- Carries the force of a 32 mm air cylinder's piston to the load. Datum: its front end.
- Load side: an M8 stud; the rod must be held with a spanner while the stud is tightened.
- It slides in a 15.975 mm guide, through a seal (15.3 mm free) and a scraper (15.5 mm) that are pushed over its front end. When retracted, the scraper's edge stands 7.3 mm from the datum.
- Piston: seats at x = 77.3 and has a 10 mm bore. Its rear face is at x = 84.2, with a countersink 12.4 mm across; nothing may stand out there. The joint is permanent.
- Forces: 804 N push, 603 N pull. At the front stop the piston halts a 20 kg load, up to 0.15 J.
- Iron grit, oil mist, up to 500 mm/s.
- 50,000 a year.

Seals and grit call for a hard, smooth surface, so I take C45 bar, turn it, grind it to 15.88 mm and hard chrome it. With 0.02 mm of chrome a side, 0.055 mm of play remains in the guide.

The front end has 13 mm of M8 thread and flats 14 mm apart. The flats run out at 45 degrees and end at 6.9 mm, so the scraper's edge at 7.3 mm always rests on round metal. The end tapers to 14.4 mm and opens the seal and scraper as they go on.

At the rear, a shoulder takes the push. A 10.03 mm spigot is pressed into the piston, and its end is swaged out to 12 mm, 0.2 mm below the face. The pull of 603 N is 8 MPa in the spigot, and 19 MPa of shear in the 1 mm flare. That flare also takes the load's blow at the front stop, which needs a test.

CAD program (CadQuery, mm):

```python
"""Piston rod. As swaged into the piston's countersink."""

import math
import cadquery as cq

ROD_D = 16
STROKE = 50
ROD_PROJECTION = 7  # in front of the cover, with the piston home
TUBE_L = 23 + STROKE
REAR_RECESS = 2
BREAK = 0.3  # chamfer on edges that lead a piece in
DISC_T = 3.5
REAR_SEAT_L = REAR_RECESS + DISC_T
COVER_L = 10
PISTON_L = 10.2
FRONT_LAND, MIDDLE_LAND, REAR_LAND = 1.2, 0.8, 1
PISTON_RECESS_L = 3
SEAL_GROOVE_W = 2.5
MAGNET_GROOVE_W = 2.3
WEAR_GROOVE_W = 2.1
SEAL_GROOVE_X = FRONT_LAND
MAGNET_GROOVE_X = SEAL_GROOVE_X + SEAL_GROOVE_W + MIDDLE_LAND
WEAR_GROOVE_X = MAGNET_GROOVE_X + MAGNET_GROOVE_W
PISTON_TAIL_X = WEAR_GROOVE_X + WEAR_GROOVE_W + REAR_LAND
ROD_PLAY = 0.12  # in the guide; chrome and anodising leave 0.055 of it
ROD_THREAD_D = 8
ROD_THREAD_L = 13
ROD_CORE_D, ROD_CORE_L, ROD_MOUTH_D = 6.8, 17, 9  # core hole
ROD_CORE_POINT = ROD_CORE_L + ROD_CORE_D / 2 / math.tan(math.radians(140 / 2))
ROD_TIP_D, ROD_TIP_L = 14.4, 1.3
FLATS, FLATS_L = 14, 6
SPIGOT_D, SPIGOT_GRIP = 10, 0.03  # ground, and pressed into the piston
FLARE, FLARE_SUNK = 1, 0.2  # the end as swaged over, below the piston's face
TUBE_END_X = COVER_L + TUBE_L
DISC_X = TUBE_END_X - REAR_SEAT_L
PISTON_HOME_X = DISC_X - PISTON_L
ROD_SHOULDER_X = ROD_PROJECTION + PISTON_HOME_X + PISTON_RECESS_L
ROD_L = ROD_SHOULDER_X + PISTON_TAIL_X - PISTON_RECESS_L - FLARE_SUNK


def half_section(*points):
    """A closed outline through (x, diameter) points, to be revolved about X."""
    return cq.Workplane("XY").polyline([(x, d / 2) for x, d in points]).close()


def rod_with_end(*end):
    """The rod, from its tip to the end of the spigot, whose last (x, diameter) points are given."""
    d, spigot = ROD_D - ROD_PLAY, SPIGOT_D + SPIGOT_GRIP
    rod = half_section(
        (ROD_CORE_POINT, 0), (ROD_CORE_L, ROD_CORE_D), (ROD_THREAD_L, ROD_CORE_D), (ROD_THREAD_L, ROD_THREAD_D),
        ((ROD_MOUTH_D - ROD_THREAD_D) / 2, ROD_THREAD_D), (0, ROD_MOUTH_D), (0, ROD_TIP_D), (ROD_TIP_L, d),
        (ROD_SHOULDER_X - BREAK, d), (ROD_SHOULDER_X, d - 2 * BREAK), (ROD_SHOULDER_X, spigot), *end,
    ).revolve(360, (0, 0, 0), (1, 0, 0))
    # Spanner flats; they run out at 45 degrees, so that the seals slide over them
    rise = (ROD_D - FLATS) / 2
    flat = (
        cq.Workplane("XY")
        .polyline([(0, FLATS / 2), (FLATS_L, FLATS / 2), (FLATS_L + rise, ROD_D / 2), (0, ROD_D / 2)])
        .close()
        .extrude(ROD_D / 2, both=True)
    )
    return rod.cut(flat).cut(flat.mirror("XZ"))


spigot = SPIGOT_D + SPIGOT_GRIP

result = rod_with_end((ROD_L - FLARE + SPIGOT_GRIP / 2, spigot), (ROD_L, SPIGOT_D + 2 * FLARE), (ROD_L, 0))
```
